We need the fixed foot of a six-axis robot, 300 a year. Heights are from the foot's underside, x and y from the vertical axis J1.

- Pedestal: four M16 at ±135, ±135, and 8 mm dowels at x ±149, y ±104.
- Reducer output above, 160 across, face at height 186: nine M10 on a 124 circle, screwed from below with 18 mm grip. An 8 mm dowel at x −56; grease leaves at radius 68, 20° from x. A cable tube's 84 mm flange hangs inside.
- Turning parts come down to 195 within a 182 circle, 201 within 219, and 211 outside.
- Steel stop at x 130: foot 26 × 72 × 17 with 2 mm corners, top at 210, two M10 at y ±24. A crash pushes it along y with up to 50 kN.
- Connector panel at y 173: M5 at x ±85, heights 20 and 158.
- Floor plate, 280 across: twelve M4 on 268.
- Earth screws: M4 inside at y 100, from below, on a face at height 168; M6 on top of the box at x 75, y 155.
- An 8 mm gauge pin, which sets J1's zero, enters the rim from above at y 128.

Overturning peaks near 2 kN m in work, and up to 5 in a crash. Dust and splashes.

A hollow foot with a side box suits sand casting at this volume. Grey iron is cheap and stiff, and weight at the floor does no harm. One core forms the drum and the box, and comes out through the open underside and the panel window.

The drum is 300 mm across at the bottom, with walls of about 9 mm and draft toward the rim. The foot is 320 mm square and 18 mm thick, which leaves 25 mm from anchor centre to edge. A well sunk in the top clears the turning screw heads; the rim round it ends at 210, under the turning parts. A drain slot 10 mm wide runs out through the rim on the −x side, its floor at 191, 1 mm below the well's. The stop fills the only other slot, so without this one splashes would stand 18 mm deep round the reducer, whose turning parts come down to 195.

The reducer sits in a 160 mm recess, 6 mm deep. The stop lies in a slot across the rim, whose end takes a crash at 50,000 / (21 × 17) = 140 MPa in compression, which grey iron bears well. The floor plate is sunk 8 mm into the foot, clear of the pedestal. The machined seats carry 2 mm of stock or more, and are reached from above, below and the sides.

The model, in build123d:

```python
"""Base."""

import functools
import math
from typing import NamedTuple
from build123d import *

class Bolts(NamedTuple):
    """Socket screws on a joint face: the heads bear at grip above it, the threads lie below it."""
    d: float
    length: float
    grip: float
    points: tuple

    @property
    def thread_depth(self):
        return math.ceil(self.length - self.grip + 2 * PITCH[self.d])

    @property
    def drill_depth(self):
        return self.thread_depth + 2 * PITCH[self.d]


class Reducer(NamedTuple):
    """A reducer with its own output bearing: the case's flange stands on z = 0, and the output faces up. Pairs are (d, z)."""
    pilot: tuple
    flange: tuple
    body: tuple
    output: tuple
    bore: float
    case_bolts: Bolts
    output_bolts: Bolts


def polar(r, angle):
    return r * math.cos(math.radians(angle)), r * math.sin(math.radians(angle))


def ring(d, count, start=0):
    return tuple(polar(d / 2, start + 360 * k / count) for k in range(count))


def grid(us, vs):
    return tuple((u, v) for u in us for v in vs)


def oblong(u0, u1, v0, v1, r=0):
    return [(u0, v0, r), (u1, v0, r), (u1, v1, r), (u0, v1, r)]


def centred(length, width, r=0):
    return oblong(-length / 2, length / 2, -width / 2, width / 2, r)


def top(z, x=0, y=0):
    return Plane((x, y, z), (1, 0, 0), (0, 0, 1))


def under(z, x=0, y=0):
    return Plane((x, y, z), (1, 0, 0), (0, 0, -1))


def far(y, x=0, z=0):
    return Plane((x, y, z), (-1, 0, 0), (0, 1, 0))


def rear(x, y=0, z=0):
    return Plane((x, y, z), (0, 1, 0), (1, 0, 0))


def on(plane, u=0, v=0, w=0, turn=0, flip=False):
    """A plane shifted and turned within another; flip turns it over about its own x."""
    return Plane(plane.location * Location((u, v, w), (0, 0, turn)) * Location((0, 0, 0), (180 * flip, 0, 0)))


PITCH = {3: 0.5, 4: 0.7, 5: 0.8, 6: 1, 8: 1.25, 10: 1.5, 12: 1.75}
TAP_DRILL = {3: 2.5, 4: 3.3, 5: 4.2, 6: 5, 8: 6.8, 10: 8.5, 12: 10.2}
CLEARANCE = {3: 3.4, 4: 4.5, 5: 5.5, 6: 6.6, 8: 9, 10: 11, 12: 13.5}
COUNTERBORE = {3: 6.5, 4: 8, 5: 10, 6: 11, 8: 14, 10: 18}
LEAD_IN = 0.5   # chamfer on seats, pilots and shaft ends
RAMP, RAMP_ANGLE = 2, 30  # the lead-in of a bore that an O-ring enters
DRAFT = 1.5
STOCK = 3       # on a casting's machined faces
GASKET_SET = 0.85
PLUG_D, PLUG_LENGTH = 8, 8  # screw plugs, which close the first fixture's holes in the well
PLUG = Bolts(PLUG_D, PLUG_LENGTH, 0, ((0, 0),))
SWING = -90
ZERO_D = {"J1": 8, "J2": 8, "J3": 6, "J4": 4, "J5": 6, "J6": 4}
ZERO_DEPTH = 6
J1_ZERO_R = 128
CYCLO_50C = Reducer((182, -10), (222, 24), (182, 40), (160, 49), 68, Bolts(10, 40, 24, ring(203, 8)), Bolts(10, 35, 18, ring(124, 9)))
MOTOR_RING_CORD, MOTOR_RING_SEAT = 1.5, (1.15, 2.1)  # a face seal round a motor's pilot: depth and width of its recess
FACE_GROOVE_W = 2  # for the same cord in a flat joint
FOOT, FOOT_T, FOOT_R = 320, 18, 18
FOOT_DATUM = (120, 159.5, 11)  # where the gate is milled off: length, distance from J1, height
DRUM_R, DRUM_H, DRUM_WALL = 150, 210, 9
ANCHORS, ANCHOR_D, ANCHOR_SPOT = grid((-135, 135), (-135, 135)), 18, (34, 2)  # for M16
FOOT_DOWELS, FOOT_DOWEL_D = grid((-149, 149), (-104, 104)), 8
WELL_PLUGS = PLUG._replace(points=ring(196, 4, 45))
BOX_W, BOX_Y, BOX_H = 200, 173, 185
BOX_WINDOW = oblong(-76, 76, 28, 150, 10)
DECK_Z, WELL_R, WELL_Z, DECK_HOLE = 168, 116, 192, 92  # the deck and the well that the J1 reducer stands in
WELL_SLOT, WELL_SLOT_Z = oblong(-160, -105, -5, 5, 5), WELL_Z - 1  # lets splashes out of the well, through the rim
J1_FOOT_SEAT, J1_FOOT_BORE = top(WELL_Z), [(CYCLO_50C.output[0], 6)]
CARRIER_DOWEL, CARRIER_DOWEL_AT, CARRIER_DOWEL_DEPTH = (8, 16), (-56, 0), 11  # lets the carrier down only with its outlet over the drain
DRAIN_R, DRAIN_ANGLE, DRAIN_Z, DRAIN_D, DRAIN_RING = 68, 20, 176, 8, 12
DRAIN_AT, DRAIN_MOUTH, DRAIN_PLUG = polar(DRAIN_R, DRAIN_ANGLE), 146, (10, 1, 8)  # the plug's thread, pitch and length
DRAIN_SEAT = Plane(Rot(0, 0, DRAIN_ANGLE) * rear(DRAIN_MOUTH, 0, DRAIN_Z).location)
DRAIN_TOP, CARRIER_DOWEL_SEAT = (on(J1_FOOT_SEAT, *at, -J1_FOOT_BORE[0][1]) for at in (DRAIN_AT, CARRIER_DOWEL_AT))
DRAIN_BORE = [(DRAIN_PLUG[0], DRAIN_PLUG[2] + 3), (DRAIN_PLUG[0] - DRAIN_PLUG[1], DRAIN_MOUTH - DRAIN_R + DRAIN_D)]
J1_STOP_R = 130
J1_STOP_FOOT = (26, 72, 17)
J1_STOP_SEAT, J1_STOP_BOLTS = top(DRUM_H - J1_STOP_FOOT[2], J1_STOP_R, 0), Bolts(10, 25, 7, grid((0,), (-24, 24)))
J1_STOP_SLOT = centred(60, J1_STOP_FOOT[1], 10.5)
FLOOR_LIP_R = 127
FLOOR_LIP_Z = 22
FLOOR_RECESS = (282, 8)
FLOOR_PLATE_T = 2
FLOOR_SEAT, FLOOR_BOLTS = under(FLOOR_RECESS[1]), Bolts(4, 10, FLOOR_PLATE_T + GASKET_SET, ring(268, 12, 15))
PANEL_SEAT = far(BOX_Y)
PANEL_T = 4
PANEL_BOLTS = Bolts(5, 12, PANEL_T + GASKET_SET, grid((-85, 85), (20, 158)))
EARTH_BOLT, EARTH_SPOT_D = Bolts(4, 6, 1, ((0, 0),)), 42
BASE_EARTH = under(DECK_Z, 0, 100)
SITE_EARTH, SITE_EARTH_BOLT, SITE_EARTH_SPOT = top(BOX_H - 2, 75, 155), Bolts(6, 10, 0, ((0, 0),)), (18, 2)
NECK_Z = 235
J1_SEAT = under(NECK_Z)
CUT = Mode.SUBTRACT


def outline(corners):
    """A face through corners (u, v, radius)."""
    marks = []
    for k, (u, v, r) in enumerate(corners):
        here = Vector(u, v)
        back, ahead = ((Vector(*corners[j % len(corners)][:2]) - here).normalized() for j in (k - 1, k + 1))
        half = math.radians(back.get_angle(ahead)) / 2
        marks.append([here + back * (r / math.tan(half)), here + (back + ahead).normalized() * (r / math.sin(half) - r), here + ahead * (r / math.tan(half))] if r else [here])
    for k in range(len(marks) - 1, -1, -1):  # two corners that meet are one arc
        if len(marks[k]) == len(marks[k - 1]) == 3 and (marks[k][0] - marks[k - 1][2]).length < 1e-6:
            marks[k - 1] = [marks[k - 1][0], marks[k][0], marks[k][2]]
            del marks[k]
    edges = []
    for this, following in zip(marks, marks[1:] + marks[:1]):
        if len(this) == 3:
            edges.append(Edge.make_three_point_arc(*this))
        if (following[0] - this[-1]).length > 1e-6:
            edges.append(Edge.make_line(this[-1], following[0]))
    face = Face(Wire(edges))
    return face if face.normal_at().Z > 0 else outline(corners[::-1])


def disc(r, u=0, v=0):
    return Face(Wire.make_circle(r, top(0, u, v)))


def prism(shape, plane, length, mode=Mode.ADD):
    """Extrudes a face, or a list of corners, from a plane."""
    face = outline(shape) if isinstance(shape, list) else shape
    return extrude(plane.location * face, amount=abs(length), dir=plane.z_dir * math.copysign(1, length), mode=mode)


def drafted_block(shape, plane, length, edge_r=0, angle=DRAFT):
    """An extrusion with a pattern's draft, and a radius round its far end."""
    face = outline(shape) if isinstance(shape, list) else shape
    with BuildPart() as lump:
        extrude(face, amount=abs(length))
        draft(lump.faces().filter_by(Plane.XY, reverse=True), Plane.XY, angle)
        if edge_r:
            fillet(lump.faces().sort_by(Axis.Z)[-1].edges(), edge_r)
    return plane.location * (lump.part if length > 0 else lump.part.mirror(Plane.XY))


def drafted(shape, plane, length, edge_r=0, mode=Mode.ADD, angle=DRAFT):
    return add(drafted_block(shape, plane, length, edge_r, angle), mode=mode)


def spun(corners, plane=Plane.XY, mode=Mode.ADD):
    """Revolves corners (r, z, radius) about a plane's z."""
    return revolve(plane.location * Plane.XZ.location * outline(corners), Axis(plane.origin, plane.z_dir), mode=mode)


def bored(plane, steps, ramp=False, seats=()):
    """A stepped bore (d, depth) under a seat, with a lead-in, or a ramp for an O-ring. The deeper steps in seats have a lead-in too."""
    line = [(0, 0)]
    for k, ((d, depth), start) in enumerate(zip(steps, [0, *(s[1] for s in steps)])):
        wide, deep = (RAMP * math.tan(math.radians(RAMP_ANGLE)), RAMP) if ramp and not k else (LEAD_IN, LEAD_IN)
        line += [(d / 2 + wide, -start), (d / 2, -start - deep)] if k in (0, *seats) else [(d / 2, -start)]
        line.append((d / 2, -depth))
    spun([(*p, 0) for p in [*line, (0, -steps[-1][1])]], plane, CUT)


def drilled(plane, points, d, depth):
    with Locations(plane), Locations(*points):
        Cylinder(d / 2, depth, align=(Align.CENTER, Align.CENTER, Align.MAX), mode=CUT)


def tapped(plane, bolts, through=0):
    """The threads of a screw pattern: blind, or through a wall of that thickness."""
    drilled(plane, bolts.points, bolts.d, through or bolts.thread_depth)
    if not through:
        drilled(plane, bolts.points, TAP_DRILL[bolts.d], bolts.drill_depth)


def cleared(plane, bolts, sunk=0):
    """The clearance holes of a screw pattern, with counterbores of that depth."""
    drilled(plane.offset(bolts.grip), bolts.points, CLEARANCE[bolts.d], bolts.grip)
    if sunk:
        drilled(plane.offset(bolts.grip + sunk), bolts.points, COUNTERBORE[bolts.d], sunk)


def face_groove(plane, bore):
    """For an O-ring of that bore in a flat joint."""
    r = (bore + MOTOR_RING_CORD) / 2
    spun(oblong(r - FACE_GROOVE_W / 2, r + FACE_GROOVE_W / 2, -MOTOR_RING_SEAT[0], 0), plane, CUT)


def spot_faced(plane, d, depth):
    drilled(plane.offset(depth), [(0, 0)], d, depth)


def zero_hole(plane, axis, depth=ZERO_DEPTH):
    drilled(plane, [(0, 0)], ZERO_D[axis], depth)


def faced(plane, shape=None, height=12):
    """Takes a casting's stock off a seat."""
    prism(shape or oblong(-900, 900, -900, 900), plane, height, CUT)


SLOPE = math.tan(math.radians(DRAFT))


@functools.cache
def base_skin():
    """As moulded, parted under the foot."""
    crest = DRUM_H + STOCK
    with BuildPart() as skin:
        drafted(oblong(-FOOT / 2, FOOT / 2, -FOOT / 2, FOOT / 2, FOOT_R), top(-STOCK), FOOT_T + STOCK, 3)
        spun([(0, 1, 0), (DRUM_R + 7, 1, 0), (DRUM_R + 6.6, FOOT_T + 1, 0), (DRUM_R - 0.5, FOOT_T + 9, 10), (DRUM_R - SLOPE * (crest - FOOT_T), crest, 6),
              (WELL_R + 1, crest, 2), (WELL_R, WELL_Z + 2, 4), (0, WELL_Z + 2, 0)])
        drafted(oblong(-BOX_W / 2 - 3, BOX_W / 2 + 3, 60, BOX_Y + 6, 8), top(-STOCK), BOX_H + STOCK, 5, angle=1.1)
    return skin.part


@functools.cache
def base_core():
    """The room in the drum and the connector box."""
    inside = DRUM_R - DRUM_WALL
    with BuildPart() as core:
        spun([(0, -STOCK, 0), (FLOOR_LIP_R, -STOCK, 0), (FLOOR_LIP_R, FLOOR_LIP_Z, 3), (inside - SLOPE * FLOOR_LIP_Z, FLOOR_LIP_Z, 4),
              (inside - SLOPE * DECK_Z, DECK_Z - 2, 14), (DECK_HOLE / 2, DECK_Z - 2, 4), (DECK_HOLE / 2, WELL_Z + 4, 0), (0, WELL_Z + 4, 0)])
        prism(BOX_WINDOW, far(60), BOX_Y - 52)
        prism(oblong(-BOX_W / 2 + 12, BOX_W / 2 - 12, FLOOR_LIP_Z, DECK_Z - 4, 10), far(60), BOX_Y - 76)
    return core.part


with BuildPart() as base:
    add(base_skin())
    add(base_core(), mode=CUT)
    faced(under(0))
    faced(top(DRUM_H))
    faced(J1_FOOT_SEAT, disc(WELL_R - 4.5))
    faced(top(WELL_SLOT_Z), WELL_SLOT, DRUM_H - WELL_SLOT_Z)
    faced(PANEL_SEAT)
    prism(oblong(-FOOT_DATUM[0] / 2, FOOT_DATUM[0] / 2, FOOT_DATUM[1], FOOT_DATUM[1] + 20, 10), under(0), -FOOT_DATUM[2], CUT)
    spot_faced(FLOOR_SEAT, *FLOOR_RECESS)
    tapped(FLOOR_SEAT, FLOOR_BOLTS)
    bored(J1_FOOT_SEAT, J1_FOOT_BORE)
    drilled(CARRIER_DOWEL_SEAT, [(0, 0)], CARRIER_DOWEL[0], CARRIER_DOWEL_DEPTH)
    cleared(J1_SEAT.offset(CYCLO_50C.output[1]), CYCLO_50C.output_bolts, 4)
    drilled(top(FOOT_T), ANCHORS, ANCHOR_D, FOOT_T)
    drilled(top(FOOT_T), ANCHORS, *ANCHOR_SPOT)
    drilled(top(FOOT_T), FOOT_DOWELS, FOOT_DOWEL_D, FOOT_T)
    drilled(J1_FOOT_SEAT, WELL_PLUGS.points, TAP_DRILL[PLUG_D], WELL_Z - DECK_Z + 3)
    tapped(J1_FOOT_SEAT, WELL_PLUGS)
    faced(BASE_EARTH, disc(EARTH_SPOT_D / 2))
    tapped(BASE_EARTH, EARTH_BOLT)
    spot_faced(SITE_EARTH, *SITE_EARTH_SPOT)
    tapped(SITE_EARTH, SITE_EARTH_BOLT)
    faced(J1_STOP_SEAT, J1_STOP_SLOT, J1_STOP_FOOT[2])
    tapped(J1_STOP_SEAT, J1_STOP_BOLTS)
    zero_hole(top(DRUM_H, *polar(J1_ZERO_R, -SWING)), "J1", 2 * ZERO_DEPTH)
    face_groove(DRAIN_TOP, DRAIN_RING)
    drilled(DRAIN_TOP, [(0, 0)], DRAIN_D, DRAIN_TOP.origin.Z - DRAIN_Z)
    for step in DRAIN_BORE:
        drilled(DRAIN_SEAT, [(0, 0)], *step)
    tapped(PANEL_SEAT, PANEL_BOLTS)

result = base.part
```
